A drum pays out a wire with a radioactive source on it. Without power it must turn only inward, so it needs a toothed wheel on top for a sprung bolt to fall into.

Datum: the drum's axis, on its top face. Seen from above, counter-clockwise is outward and must be blocked. The bolt comes in from 180°. Its blocking side lies on the radial line there, its nose reaches 46 mm from the axis when shut and 51 mm when drawn, and it covers heights of 5 to 13 mm. The nose is bevelled on the other side.

Parked, the wire may creep out by less than 1 mm; it runs at 57.2 mm radius. The drum has 4.5 mm holes at (0, ±21.5) over threads deeper down. Its 30 mm hub ends 2 mm below the top face. A hand crank stands on two posts at (0, ±36), each with an M6 screw.

The motor can push with 4.5 N m. Greaseless, indoors. 40 a year.

The teeth have one radial face, which blocks, and a long sloping back, which lifts the bolt when the drum turns inward. The tips are at 49 mm, 2 mm clear of the drawn bolt, and the roots at 45 mm, so the shut bolt bites 3 mm and doesn't bottom.

With 24 teeth the drum catches within 15° wherever it stops. The teeth are set back by 0.4°, so at the parked place the bolt drops in freely and the wire can creep only 0.4 mm.

The holes alone don't assure that. Only the M4 screws place the wheel, and they leave it 0.25 mm of play at 21.5 mm radius, or 0.67° either way. At one end the wire can creep 1.07 mm, which is over the limit; at the other the bolt lands on a tip, and the wire can run out almost 15 mm. So I have the wheel set before the crank goes on: with its screws loose, hold the drum at its parked place, let the bolt shut, turn the wheel until a 0.3 mm feeler just fits between tooth and bolt, and tighten the screws. The bolt then drops in freely, and the wire can creep 0.3 × 57.2 / 47.5 = 0.36 mm. At 2.5 N m the screws clamp with about 6 kN, which holds some 13 N m at a friction of 0.1, against the motor's 4.5 N m.

The wheel is 10 mm thick and meets the bolt over 5 mm of height. 4.5 N m at about 47 mm is 95 N, on 15 mm²: 6 MPa. Strength isn't the issue. Dry wear and knocks on the edges are, so I use 42CrMo4, hardened to 34 HRC and blackened.

The outline is laser cut, with a 1.5° land so that no tip is a knife edge. Screws pass through 4.5 mm holes into the drum, and M6 threads hold the crank's posts. The centre has a 30 mm bore.

The model, in CadQuery:

```python
"""Ratchet wheel. Unless the lock's bolt is drawn, the source drum turns only inward; parked, a tooth stands 0.4 degrees short of the bolt."""

import math
import cadquery as cq

HUB_D = 30
HUB_BOLT_R = 21.5
RATCHET_TEETH, RATCHET_TIP, RATCHET_ROOT, RATCHET_T, RATCHET_LAND, RATCHET_PLAY = 24, 49, 45, 10, 1.5, 0.4  # land and play in degrees
CRANK_PILLAR_R = 36
CLEAR = {3: 3.4, 4: 4.5, 5: 5.5, 6: 6.6, 8: 9, 10: 11}


def polar(radius, angle):
    return radius * math.cos(math.radians(angle)), radius * math.sin(math.radians(angle))


def ring(radius, count, start=0):
    return [polar(radius, start + 360 * k / count) for k in range(count)]


CRANK_PILLARS = ring(CRANK_PILLAR_R, 2, 90)
DRUM_BOLTS = ring(HUB_BOLT_R, 2, 90)

step = 360 / RATCHET_TEETH
tooth = ((RATCHET_TIP, -RATCHET_LAND), (RATCHET_TIP, 0), (RATCHET_ROOT, 0))
wheel = (
    cq.Workplane("XY")
    .polyline([polar(r, k * step + a - RATCHET_PLAY) for k in range(RATCHET_TEETH) for r, a in tooth])
    .close()
    .extrude(RATCHET_T)
    .faces(">Z")
    .workplane(origin=(0, 0, RATCHET_T))
    .hole(HUB_D)
    .pushPoints(DRUM_BOLTS)
    .hole(CLEAR[4])  # in their play the wheel is set, 0.3 mm short of the shut bolt
    .pushPoints(CRANK_PILLARS)
    .hole(6)
)

result = wheel
```
